- Carries a magazine table up and down a column, by 200.
- Datum: its front face (y 0, y to the back), the column's middle (x 0), the table's top (z 0).
- Guides: four blocks at x −48 and 8, z −12 and 66. Their faces are at y 40, each with four M4 threads on a 26 square.
- Screw of 14 diameter at x 54, y 34. Its nut has a body 22 × 25 and a flange 5 thick, with M4 screws 16 before and behind the axis.
- Table arms on the front face: M6 at x ±60, z 20 and 68; a 5 mm dowel at z 44.
- Buffers at x 0, y 20 stop it; their faces are 338 apart, and the upper one meets it at z 96.
- Column walls at x ±72. At the top, a bearing housing fills x over 33, y over 13, z over 28; the screw heads on its left side reach x 31.35.
- Load: magazines 100 N, 203 in front; table 65 N, 190 in front.
- 80 a year.

The table hangs far in front of the nut: 100 × (203 + 34) + 65 × (190 + 34) gives 38 N m. The guide blocks stand 78 apart in height, so each row takes 38,000 / 78 = 490 N, shared by two blocks. A stiff one-piece body keeps them in line, hence a milled block of 6061.

It is 40 deep to reach from arms to guides, and 138 high, which is 338 less the travel of 200. At 138 wide it clears the walls by 3.

The bearing housing decides the odd shape. Beyond x 30, everything above the nut is cut away to a slab 12 thick, which passes the housing by 1 mm and still holds the right arm's threads.

Below that slab a lug, 25 high, takes the nut from underneath. The table's weight rests on the nut's flange, so its two screws mainly keep it from turning. The guide screws go in from the front, with sunk heads.

CAD program (OpenSCAD, mm):

```openscad
// Slider.

$fn = 96;
eps = 0.01;

PITCH_4 = 0.7;
PITCH_6 = 1;
CLEARANCE_4 = 4.5;
CAP_HEAD_4 = 7;
PRESS = 0.02;
SLIDE_Y = 157;
SADDLE_Y = 213;
COLUMN_Y = 228;
COLUMN_W = 160;
CHEEK_T = 8;
COLUMN_IN = COLUMN_W / 2 - CHEEK_T;
SCREW_AT = [54, 40];
LIFT_RAIL_XS = [-48, 8];
SLIDER_SUNK = 6;
TABLE_Y = 566;
TABLE_T = 12;
ARM_X = 60;
ARM_L = 26;
ARM_SCREW_ZS = [20, 68];
ARM_PIN = 5;
ARM_PIN_Z = 44;
SLIDER_T = 40;
SLIDER_ZS = [-42, 96];
SLIDER_BLOCK_ZS = [-12, 66];
NUT_L = 25;
SLIDER_Y = TABLE_T + ARM_L;
NUT_AT = [SCREW_AT[0], SLIDE_Y + SADDLE_Y + COLUMN_Y + SCREW_AT[1] - TABLE_Y - SLIDER_Y];

PLATE_T = 12;
half = COLUMN_IN - 3;
lug = SLIDER_ZS[0] + NUT_L;

function both(half, middle = 0) = [middle - half, middle + half];
function grid(us, vs) = [for (u = us, v = vs) [u, v]];
function around(centres, pattern) = [for (c = centres, p = pattern) c + p];

BLOCK_HOLES = grid(both(13), both(13));
NUT_SCREWS = grid([0], both(16));

module block(xs, ys, zs) {
    translate([xs[0], ys[0], zs[0]])
        cube([xs[1] - xs[0], ys[1] - ys[0], zs[1] - zs[0]]);
}

// Block with its edges along y rounded.
module pocket(xs, ys, zs, radius) {
    translate([0, ys[1], 0])
        rotate([90, 0, 0])
            linear_extrude(ys[1] - ys[0])
                offset(r = radius) offset(delta = -radius)
                    translate([xs[0], zs[0]])
                        square([xs[1] - xs[0], zs[1] - zs[0]]);
}

// Places tools at [x, y] points, pointing along +z from the underside.
module from_below(points) {
    for (p = points)
        translate([p[0], p[1], SLIDER_ZS[0]])
            children();
}

// Places tools at [x, z] points, pointing along +y from the front face.
module from_front(points) {
    for (p = points)
        translate([p[0], 0, p[1]])
            rotate([-90, 0, 0])
                children();
}

module drill(d, depth) {
    translate([0, 0, -eps])
        cylinder(d = d, h = depth + eps);
}

module tap_blind(m, pitch, depth) {
    drill(m, depth);
    drill(m - pitch, depth + 3 * pitch);
}

module counterbore(clearance, head, through, sunk) {
    drill(clearance, through + eps);
    drill(head + 1, sunk);
}

difference() {
    union() {
        block(both(half), [0, SLIDER_T], SLIDER_ZS);
        block([NUT_AT[0] - 19, half], [0, NUT_AT[1] + 22], [SLIDER_ZS[0], lug]);
    }
    pocket([NUT_AT[0] - 24, half + 10], [PLATE_T, 60], [lug, SLIDER_ZS[1] + 10], 6.5);

    // Lift nut
    from_below([NUT_AT]) drill(22.2, NUT_L + eps);
    from_below(around([NUT_AT], NUT_SCREWS)) tap_blind(4, PITCH_4, 9);

    // Rail blocks
    from_front(around(grid(LIFT_RAIL_XS, SLIDER_BLOCK_ZS), BLOCK_HOLES))
        counterbore(CLEARANCE_4, CAP_HEAD_4, SLIDER_T, SLIDER_SUNK);

    // Arm screws and pins: through the plate on the right, blind on the left
    from_front(grid([ARM_X], ARM_SCREW_ZS)) drill(6, PLATE_T + eps);
    from_front(grid([-ARM_X], ARM_SCREW_ZS)) tap_blind(6, PITCH_6, 12);
    from_front([[ARM_X, ARM_PIN_Z]]) drill(ARM_PIN - PRESS, PLATE_T + eps);
    from_front([[-ARM_X, ARM_PIN_Z]]) drill(ARM_PIN - PRESS, 12);
}
```
